The wrist of a palletizing arm hangs on a level pivot, and a rod above keeps it level. This side plate joins the two. Sizes are from the pivot's axis.
- Pivot: a 40 mm shaft.
- Rod: a 25 mm pin, 247.6 mm ahead and 186.6 mm up. The rod runs outside the plate, 28 mm from its face.
- The wrist's steel block is joined to the inner face, from 135.5 to 284.5 mm ahead and from 35 mm below to 28 mm above.
- An 80 mm square motor stands on the block, 35 mm inside the plate.
- The rod's force is up to 4 kN, along a line between 10° above and 110° below level.
- A second plate on the block's other side carries the shaft's far end, in line.
- 200 a year.

One flat plate can hold pivot, block and rod pin, so there is no separate lever to weld on and line up. It is laser-cut from 20 mm S355. The lower part is 104 mm high, which leaves room for weld above and below the block. From a knee 128 mm ahead, just before the block begins, it rises to a nose of 38 mm radius round the pin.

In its own plane the plate is hardly loaded. Sideways, 4 kN acts 38 mm from its middle: 152 N m on the 51 mm of nose beside the hole, or about 45 MPa at this thickness.

Both holes are bored after the wrist is welded. The pivot then lines up with the other plate, and the pin keeps its exact place, which decides whether the tool hangs level.

The part in CadQuery (millimetres):

```python
"""Lever cheek."""

from math import acos, atan2, cos, degrees, radians, sin
import cadquery as cq

FRONT_L, FRONT_A = 310, 37  # from the pivot to the rod's pin, and its angle above level
LEAD = 1  # lead-in chamfer of seats
ROD_BEARING = dict(bore=25, od=47, width=12)
PIVOT_BEARING = dict(bore=40, od=68, width=19)
LINK_T = 20
NOSE_R = 38
CHEEK_R, CHEEK_KNEE = 52, 128


def polar(r, angle):
    return cq.Vector(r * cos(radians(angle)), r * sin(radians(angle)))


FRONT = polar(FRONT_L, FRONT_A)


def tangent(point, centre, r, hand):
    """Where a line from the point touches the circle, on its left (1) or right (-1)."""
    way = cq.Vector(point) - centre
    return centre + polar(r, degrees(atan2(way.y, way.x) - hand * acos(r / way.Length)))


CHEEK_L = FRONT.x + NOSE_R

knee = (CHEEK_KNEE, CHEEK_R)
touch = tangent(knee, FRONT, NOSE_R, 1)

cheek = (
    cq.Workplane("XY")
    .moveTo(0, -CHEEK_R)
    .lineTo(CHEEK_L, -CHEEK_R)
    .lineTo(CHEEK_L, FRONT.y)
    .threePointArc((FRONT.x, FRONT.y + NOSE_R), (touch.x, touch.y))
    .lineTo(*knee)
    .lineTo(0, CHEEK_R)
    .threePointArc((-CHEEK_R, 0), (0, -CHEEK_R))
    .close()
    .extrude(LINK_T)
    .edges(
        cq.selectors.NearestToPointSelector((*knee, LINK_T / 2))
        + cq.selectors.NearestToPointSelector((CHEEK_L, -CHEEK_R, LINK_T / 2))
    )
    .fillet(8)
)

# The pivot's seat and the reamed hole of the rod pin, with their lead-ins
cheek = (
    cheek.faces(">Z")
    .workplane(origin=(0, 0, 0))
    .cskHole(PIVOT_BEARING["bore"], PIVOT_BEARING["bore"] + 2 * LEAD, 90)
    .pushPoints([(FRONT.x, FRONT.y)])
    .cskHole(ROD_BEARING["bore"], ROD_BEARING["bore"] + 2 * 0.5, 90)
)

result = cheek
```
